Needed: the plate that fixes a mould half to the machine's upright platen. Zero is the centre of the platen face, which must stay flat with nothing proud. Sizes in mm.

- The mould is 270 square. Toe clamps hold ledges on its two x sides, at least 20 deep and 25 to 35 thick; 360 is free across x.
- Ejector rod: 35 across, at the centre.
- From the platen side: M14 socket screws (head 21x14) at (±108, ±70); M10 socket screws (head 16x10) at (-20, ±40); guide pins, 20 p6 with heads 25x6, at (±57.5, ±65).
- On the mould side: 20 f7 sleeves entering 15 at (±108, ±38); M6 screws reaching 11.3 deep at (±57.5, ±106).
- Clamp force of 1,000 kN passes through to the platen.
- An M12 eyebolt in either y end helps to hoist the 118 kg half.
- 200 a year.

The platen backs this plate, so it mostly passes load straight through. C45, 320 x 270 x 30 mm, is enough, and gives ledges 25 mm deep and 30 mm thick.

The M14 heads set the thickness. Sunk 15 mm, they lie 1 mm below the platen face, with 15 mm of steel left under them. The M10 heads are sunk equally deep. Guide pin heads sit in counterbores 6.5 mm deep, so the platen covers them without touching.

The rod hole is 40 mm, which leaves 2.5 mm all round. The M12 eyebolt threads lie at mid-thickness, with 9 mm of steel on each side.

The plate is milled and bored, then ground on both faces, and the M6 holes are tapped last. Sleeve and guide pin seats are bored to H7 in one set-up, because together they line up the ejector plates with the rest of the mould.

The model, in FreeCAD:

```python
"""Clamping plate."""

import FreeCAD as App
import Part
from FreeCAD import Vector

M6 = dict(d=6, pitch=1, drill=5)
M12 = dict(d=12, pitch=1.75, drill=10.2)
RUN_OUT = 3  # pitches drilled past a blind thread
BASE = 270
SPACER_W, SPACER_H = 54, 90
CLAMP_T, LEDGE = 30, 25  # toe clamps hold the two ledges to the platen
CLAMP_W = BASE + 2 * LEDGE
EDGE, CORNER, MOUTH = 1, 1.5, 0.5  # chamfers of edges, corners and small holes
ROD_HOLE = 40
PIN_PITCH_X = 115
PIN_PITCH_Y = 212
BUTTON_TAP = 14
LEADER_D = 20
LEADER_PITCH = 130
LEADER_CBORE = 26
LEADER_SUNK = 6.5
SLEEVE_D = 20
SLEEVE_L = 120
SLEEVE_PITCH = 76
SLEEVE_END_PLAY = 0.4
SLEEVE_SUNK = (SLEEVE_L + SLEEVE_END_PLAY - SPACER_H) / 2
SUPPORT_X = -20
SUPPORT_PITCH = 80
MAIN_SCREW = dict(clear=15.5, cbore=24, sunk=15)
SUPPORT_SCREW = dict(clear=11, cbore=18, sunk=MAIN_SCREW["sunk"])
MAIN_PITCH = 140
CLAMP_EYE = M12
CLAMP_EYE_TAP = 24

UP, DOWN = Vector(0, 0, 1), Vector(0, 0, -1)
THROUGH = 2 * CLAMP_T


def four(pitch_x, pitch_y):
    """Corners of a rectangle, anticlockwise from the front right."""
    return [(i * pitch_x / 2, j * pitch_y / 2) for i, j in ((1, -1), (1, 1), (-1, 1), (-1, -1))]


PINS = four(PIN_PITCH_X, PIN_PITCH_Y)
SPACER_X = (BASE - SPACER_W) / 2
MAIN_SCREWS = four(2 * SPACER_X, MAIN_PITCH)
SLEEVES = four(2 * SPACER_X, SLEEVE_PITCH)
LEADERS = four(PIN_PITCH_X, LEADER_PITCH)
SUPPORTS = [(SUPPORT_X, -SUPPORT_PITCH / 2), (SUPPORT_X, SUPPORT_PITCH / 2)]


def chamfered_hole(start, direction, d, depth=THROUGH, chamfer=MOUTH):
    hole = Part.makeCylinder(d / 2, depth, start, direction)
    return hole.fuse(Part.makeCone(d / 2 + chamfer, d / 2, chamfer, start, direction))


def blind_thread(start, direction, thread, depth):
    drill_depth = depth + RUN_OUT * thread["pitch"]
    drill = Part.makeCylinder(thread["drill"] / 2, drill_depth, start, direction)
    return chamfered_hole(start, direction, thread["d"], depth).fuse(drill)


def screw_hole(start, direction, screw):
    hole = Part.makeCylinder(screw["clear"] / 2, THROUGH, start, direction)
    return hole.fuse(Part.makeCylinder(screw["cbore"] / 2, screw["sunk"], start, direction))


def slab(width, thickness):
    """A plate of the base's length on z = 0, chamfered all round."""
    x, y, c = width / 2, BASE / 2, CORNER
    points = [
        (x, -y + c), (x, y - c), (x - c, y), (-x + c, y),
        (-x, y - c), (-x, -y + c), (-x + c, -y), (x - c, -y),
    ]
    outline = Part.makePolygon([Vector(px, py, 0) for px, py in points + points[:1]])
    plate = Part.Face(outline).extrude(Vector(0, 0, thickness))
    rims = [e for e in plate.Edges if abs(e.CenterOfMass.z - thickness / 2) > thickness / 4]
    return plate.makeChamfer(EDGE, rims)


holes = [chamfered_hole(Vector(0, 0, 0), UP, ROD_HOLE, chamfer=EDGE)]
for x, y in MAIN_SCREWS:
    holes.append(screw_hole(Vector(x, y, 0), UP, MAIN_SCREW))
for x, y in SUPPORTS:
    holes.append(screw_hole(Vector(x, y, 0), UP, SUPPORT_SCREW))
for x, y in LEADERS:
    holes.append(Part.makeCylinder(LEADER_CBORE / 2, LEADER_SUNK, Vector(x, y, 0), UP))
    holes.append(chamfered_hole(Vector(x, y, LEADER_SUNK), UP, LEADER_D))
for x, y in SLEEVES:
    holes.append(chamfered_hole(Vector(x, y, CLAMP_T), DOWN, SLEEVE_D, SLEEVE_SUNK))
for side in (-1, 1):
    end = Vector(0, side * BASE / 2, CLAMP_T / 2)
    holes.append(blind_thread(end, Vector(0, -side, 0), CLAMP_EYE, CLAMP_EYE_TAP))
for x, y in PINS:
    top = Vector(x, y, CLAMP_T)
    holes.append(chamfered_hole(top, DOWN, M6["d"], BUTTON_TAP))
    holes.append(Part.makeCylinder(M6["drill"] / 2, THROUGH, top, DOWN))

result = slab(CLAMP_W, CLAMP_T).cut(holes).removeSplitter()
Part.show(result)
```
